This is the hand's half of a quick-release wrist, 50 mm across at its face. Heights are from the wrist origin, plus toward the fingers. The hand's 46 mm base plate lies on top at 3, with four M3 threads on a 21 mm circle, at 45 degrees to x and y. Below, the part enters a 40 mm bore whose rim is at -1.5, and may reach to -18. Twelve 3 mm balls at -11.5, every 30 degrees from x, lock there, backed by a ring 34.92 mm across that turns 15 degrees inside; a 2 mm pin at -0.1 sticks out of that ring for the wearer's nail, 35 degrees from x when locked and 20 when released. A loose cage of 39 mm bore, from -8.2 to -17, keeps the balls in. Four plungers, 5.5 mm with 6.2 mm collars, press outward at -4.75, at -9, 81, 171 and 261 degrees from x. A 12 mm connector sits on the axis, and a 3 mm dowel passes at (12.15, 4.63). It carries 152 N of pull and 500 N of push. 150 a year.

Everything here is round about one axis, so I turn it from 7075-T6 bar, drill it in a jig and mill one slot. Hard anodising protects the bores in which balls and lock ring slide.

The 39.92 mm body fits the bore with 0.08 mm of play. Below -8 it steps to 38.96 mm for the cage, which leaves a 2 mm wall round the 3.1 mm ball holes. A 44 mm neck rests on the bore's rim and takes the push. Between that rim and the 50 mm face it forms a groove 2.5 mm high, where the release pin lies sunk, safe from cuffs. The pin's slot is 2.1 mm wide and ends its travel both ways.

The plungers' seats are counterbored to 6.3 mm, so their collars take the springs' thrust. Each counterbore ends at -7.9, only 0.1 mm above the cage's shoulder, and by itself would leave a thin lip that would break off beside the balls. So that lip is filed away over a width of 3 mm, flush with the cage's seat, before anodising; what stands on either side of the gap is at least 0.48 mm thick. The roof is only 1.5 mm thick. The base plate backs it against the push. Under the pull the screws bend it over the 7 mm from their circle to the wall, with 152 x 7 / (π x 35 x 1.5² / 6) = 26 MPa, far below the alloy's yield of about 500.

The part in CadQuery (millimetres):

```python
"""Wrist plug. The hand's half of the coupling, with the 50 mm wrist face."""

import math
import cadquery as cq

RUN = 0.04
LEAD_IN = 0.3
STOP_D = 3
BASE_Z = 3
WRIST_D, PLUG_D, PLUG_BORE, PLUG_END, NECK_D, FLANGE_Z = 50, 40, 35, -18, 44, 1
CUP_TOP = -1.5
BALL_D = 3
BALL_HOLE = 3.1
BALL_Z = -11.5
BALLS = 12
LOCK_TURN = 15
LOCK_TAB_AT = 35
LOCK_TAB_Z = -0.1
LOCK_SPRING_WIRE = 1.6
LOCK_SPRING_BEND = 2.5
LOCK_SPRING_AT = 20
DOWEL_R = 13
DOWEL_HOLE = 3.1
INDEX_AT = [-9, 81, 171, 261]
INDEX_Z = -4.75
PLUNGER_D = 5.5
PLUNGER_SEAT_D = 6.3
PLUNGER_SEAT_R = 18.9
PLUNGER_GAP_W = 3
LOCK_SLOT = 5.7
LOCK_SLOT_W = 2.1
CAGE_BORE = 39
CAGE_TOP = -8
WRIST_SCREW_R = 10.5
COAX_D = 12
BALL_R = (PLUG_BORE + BALL_D) / 2


def turned(point, angle, about=(0, 0)):
    """A point, given from the centre about, turned round it by angle."""
    x, y = point
    c, s = math.cos(math.radians(angle)), math.sin(math.radians(angle))
    return about[0] + x * c - y * s, about[1] + x * s + y * c


WRIST_SCREWS = [turned((WRIST_SCREW_R, 0), 45 + 90 * k) for k in range(4)]
WRIST_DOWEL = turned((DOWEL_R, LOCK_SPRING_BEND - (LOCK_SPRING_WIRE + STOP_D) / 2), LOCK_SPRING_AT)


def lathe_piece(profile):
    """A piece turned from diameters and heights."""
    points = [(d / 2, z) for d, z in profile]
    return cq.Workplane("XZ").polyline(points).close().revolve(360, (0, 0, 0), (0, 1, 0))


def radial(angle, radius, z):
    """A place on a cylinder about z, pointing outward."""
    x, y = turned((radius, 0), angle)
    return cq.Workplane(cq.Plane(origin=(x, y, z), xDir=(0, 0, -1), normal=(*turned((1, 0), angle), 0)))


d, seat = PLUG_D - 2 * RUN, CAGE_BORE - RUN
plug = lathe_piece([(COAX_D, BASE_Z), (WRIST_D - 2 * LEAD_IN, BASE_Z), (WRIST_D, BASE_Z - LEAD_IN), (WRIST_D, FLANGE_Z), (NECK_D, FLANGE_Z), (NECK_D, CUP_TOP), (d, CUP_TOP),
                    (d, CAGE_TOP), (seat, CAGE_TOP), (seat, PLUG_END + 0.8), (seat - 1.6, PLUG_END), (PLUG_BORE + 2 * LEAD_IN, PLUG_END), (PLUG_BORE, PLUG_END + LEAD_IN),
                    (PLUG_BORE, FLANGE_Z + 0.5), (COAX_D, FLANGE_Z + 0.5)])
for k in range(BALLS):
    plug = plug.cut(radial(360 * k / BALLS, BALL_R, BALL_Z).circle(BALL_HOLE / 2).extrude(3, both=True))
for a in INDEX_AT:
    plug = plug.cut(radial(a, BALL_R, INDEX_Z).circle(PLUNGER_D / 2).extrude(3, both=True))
    plug = plug.cut(radial(a, PLUNGER_SEAT_R, INDEX_Z).circle(PLUNGER_SEAT_D / 2).extrude(2))

# The thin lip under each counterbore is filed away, flush with the cage's seat
lip = cq.Workplane("XY", origin=(0, 0, CAGE_TOP))
core = lip.circle(seat / 2).extrude(INDEX_Z - CAGE_TOP)
for a in INDEX_AT[:2]:  # each strip reaches two opposite plungers
    strip = lip.rect(WRIST_D, PLUNGER_GAP_W).extrude(INDEX_Z - CAGE_TOP).rotate((0, 0, 0), (0, 0, 1), a)
    plug = plug.cut(strip.cut(core))

plug = plug.cut(cq.Workplane("XY").moveTo(*WRIST_DOWEL).circle(DOWEL_HOLE / 2).extrude(5, both=True))
plug = plug.cut(cq.Workplane("XY").pushPoints(WRIST_SCREWS).circle(1.7).extrude(5, both=True))

# Slot of the release tab
plug = plug.cut(
    radial(LOCK_TAB_AT - LOCK_TURN / 2, PLUG_BORE / 2 - 1, LOCK_TAB_Z)
    .slot2D(LOCK_SLOT + LOCK_SLOT_W, LOCK_SLOT_W, 90)
    .extrude(6)
)

result = plug
```
